Design the fairing ahead of a flooded electric thruster's hub, 200 a year. Zero is the hub's front face, forward positive, on the propeller's axis.

The hub is 47 mm across, its front edge rounded to a 2 mm radius, with M3 threads 16 mm to left and right of the axis. A bearing tube's head, 20 mm across with its edge chamfered by 0.4 mm, stands 2 mm proud. It is bonded in, but the fairing must catch it if the bond fails under 80 N of forward thrust. A bush flange 12 mm across covers the head's middle. A turning collar, 14 mm across, reaches 11 mm, and the shaft's end 12 mm.

Three motor leads, side by side and 9 mm wide in all, come out 15 mm above the axis and turn straight up at 19 mm. Guard bars cross the intake 58 mm ahead on the axis and slope back to 24 mm ahead at the hub's lower edge. The water carries weed and sand, fresh or salt.

Water should close smoothly round the hub, so the outside is half an ellipsoid, 47 mm across and 38 mm long. It clears the sloping guard bars by 4 mm. The 2 mm round on the hub's front edge takes away all the face under the fairing's 2 mm rim. It leaves a groove there, 2 mm wide and 2 mm deep, which breaks the flow and can catch weed. I therefore ask the hub's designer to leave that edge square out to 26 mm from the axis; the arms that carry the hub can keep their round beyond that. The fairing's rim is drawn to suit, flat and as wide as the hub, so the two meet flush. If the round stays, so does the groove. ASA needs no finish in water or sun, and at 200 a year a simple two-part mould that opens along the axis pays against milling a hollow shape.

The wall is 2 mm, which leaves the collar and shaft free inside. Two wells, 6.5 mm wide and open to the side, take the M3 screw heads on solid seats 3 mm thick.

Two ribs inside end 2 mm ahead of the hub, against the outer edge of the tube's head and clear of the bush flange. They touch it on about 4 mm², so 80 N gives 20 MPa, which is enough for a back-up to the bond.

A slot 12 mm wide and 23 mm long in the top lets the leads turn up. It also floods the cone.

CAD program (CadQuery, mm):

```python
"""Nose cone. x runs forward on the propeller's axis, z up; the hub's front face, the brief's zero, lies at x = 36."""

import math

import cadquery as cq

SIDES = (-1, 1)  # starboard, port
M3_CLEAR = 3.4
DRAFT = 0.6
HUB_R = 23.5
BASE_FORE = 36
NOSE_TIP = 74
NOSE_SCREW_Y = 16
NOSE_SEAT = 39
NOSE_WALL, NOSE_WELL, NOSE_NOTCH = 2, 6.5, [(BASE_FORE - 6, 6), (BASE_FORE + 23, 5.5)]
NOSE_SCREWS = [(NOSE_SCREW_Y * side, 0) for side in SIDES]
TUBE_FORE = 38
TUBE_HEAD_D = 20


def oblongs(y, length, width, radius):
    """A rounded rectangle on each side, in (y, z)."""
    return (
        cq.Sketch()
        .push([(y * side, 0) for side in SIDES])
        .rect(length, width)
        .reset()
        .vertices()
        .fillet(radius)
    )


def both_sides(port):
    return [(x, -y) for x, y in port] + port[::-1]


def across(x):
    """A workplane in (y, z), stood across the x axis."""
    return cq.Workplane("YZ", origin=(x, 0, 0))


def nose_body(wall):
    """The cone with a well for each screw, or with wall the room inside it."""
    length = NOSE_TIP - BASE_FORE - wall
    radius = HUB_R - wall
    flat = length - 0.3
    angle = math.acos(flat / length)
    wells = across(BASE_FORE if wall else NOSE_SEAT).placeSketch(
        oblongs(NOSE_SCREW_Y + 8, 16 + NOSE_WELL + 2 * wall, NOSE_WELL + 2 * wall, 3 + wall)
    ).extrude(length, taper=-1)
    return (
        cq.Workplane("XZ")
        .moveTo(BASE_FORE, 0)
        .lineTo(BASE_FORE + flat, 0)
        .lineTo(BASE_FORE + flat, radius * math.sin(angle))
        .ellipseArc(length, radius, math.degrees(angle), 90)
        .close()
        .revolve(360, (0, 0), (1, 0))
        .cut(wells)
    )


outside, inside = nose_body(0), nose_body(NOSE_WALL)
notch = (
    cq.Workplane("XY")
    .polyline(both_sides(NOSE_NOTCH))
    .close()
    .extrude(HUB_R + 1)
    .edges("|Z")
    .fillet(3)
)
ribs = (
    across(TUBE_FORE)
    .placeSketch(oblongs(TUBE_HEAD_D / 2, 3.6, 1.4, 0.4))
    .extrude(NOSE_TIP - TUBE_FORE, taper=-DRAFT)
)
screw_holes = (
    across(BASE_FORE)
    .pushPoints(NOSE_SCREWS)
    .circle(M3_CLEAR / 2)
    .extrude(NOSE_SEAT - BASE_FORE)
)

result = (
    outside.cut(inside)
    .union(ribs)  # they hold the bearing tube's head against the thrust
    .intersect(outside)
    .cut(notch)  # way for the phases
    .cut(screw_holes)
)
```
